- This part keeps rain off two small motors in a robot's panning camera head.
- Datum: the pan axis, with height from the top of the mast.
- The frame it covers is L-shaped and reaches x −48 to 34, y −35 to 72. Its base is at height 7–33, and its upright, at x −48 to −22, rises to 118.
- The motors stay within x 20 and y 54, below the upright's top.
- The frame's face at x = 34 has two M3 threads at y −22 and 58, height 20.
- A 4 mm cable bundle leaves toward +y at x = −3, height 43. It stays connected when the part comes off.
- A camera tilts just beyond x = −55, and the mast's cap lies below height 0.
- Sun, rain and light knocks; 60 a year.

The frame already closes the bottom and the camera side. The cover therefore needs only three walls and a roof, and it slides on from +x. It stays out of the camera's way.

At 60 a year a mould would not pay, and folded sheet would need welded corners. Printed PA12 gives the closed box in one piece, light at the top of the mast. Light grey paint shields it from the sun, which makes bare PA12 brittle. Walls are 2.5 mm, with 4 mm rounded outer edges and 0.3 mm of play on each side of the frame.

The cable passes through a 12 mm slot in the +y wall. The slot is open at the camera-side edge, so the cover slides off past the cable without unplugging it. Two M3 holes in the end wall meet the frame's threads; both screws are reached from one side.

The upright backs the slot only as far as x = −22. Left bare, the rest would be an opening 26 mm long and 12 mm high, level with one of the motors, and would let in rain blown from +y. A flap of 1 mm EPDM rubber therefore hangs over the whole slot, 56 mm wide and 24 mm high, from x = −48 to 8. The flap lies 2.8 mm off the upright, so a shorter one that ended near x = −22 would let slanting rain in behind its edge. Its top 8 mm are glued to the outside of the wall above the slot, and a slit from its lower edge leads to a 4 mm hole for the cable, at x = −3 and height 43. Lifted off the cable, it still lets the cover slide away.

The part in FreeCAD (millimetres):

```python
"""Head cover."""

import FreeCAD as App
import Part
from FreeCAD import Vector

CLEAR = {3: 3.4, 4: 4.5, 5: 5.5, 6: 6.6, 8: 9, 10: 11}  # ISO 273, medium
HEAD_WALL = (7, 33)
HEAD_X = (-48, 34)
HEAD_Y = (-35, 72)
HEAD_TOP = 118
COVER_WALL = 2.5
COVER_SCREWS_Y = (-22, 58)


def block(x0, x1, y0, y1, z0, z1):
    return Part.makeBox(x1 - x0, y1 - y0, z1 - z0, Vector(x0, y0, z0))


def open_slot(x0, x1, wide, y, z, depth):
    """A slot along X, square at x0 and round at x1, cut along +Y."""
    r = wide / 2
    xc = x1 - r
    a, b = Vector(x0, y, z - r), Vector(xc, y, z - r)
    c, d = Vector(xc, y, z + r), Vector(x0, y, z + r)
    wire = Part.Wire([
        Part.LineSegment(a, b).toShape(),
        Part.Arc(b, Vector(x1, y, z), c).toShape(),
        Part.LineSegment(c, d).toShape(),
        Part.LineSegment(d, a).toShape(),
    ])
    return Part.Face(wire).extrude(Vector(0, depth, 0))


def make_head_cover():
    """The flap of 1 mm EPDM rubber over the cable's slot, 56 x 24, is glued on afterwards and isn't drawn."""
    (x0, x1), (y0, y1), out = HEAD_X, HEAD_Y, COVER_WALL + 0.3
    cover = block(x0, x1 + COVER_WALL, y0 - out, y1 + out, HEAD_WALL[0], HEAD_TOP + COVER_WALL)
    edges = [e for e in cover.Edges if e.CenterOfMass.x > x0 + 1 and e.CenterOfMass.z > HEAD_WALL[0] + 1]
    cover = cover.makeFillet(4, edges)
    cover = cover.cut(block(x0 - 1, x1, y0 - 0.3, y1 + 0.3, 0, HEAD_TOP))
    cover = cover.cut(open_slot(x0 - 10, 4, 12, y1, 43, out))
    for y in COVER_SCREWS_Y:
        cover = cover.cut(Part.makeCylinder(CLEAR[3] / 2, out, Vector(x1, y, 20), Vector(1, 0, 0)))
    return cover.removeSplitter()


result = make_head_cover()
Part.show(result)
```
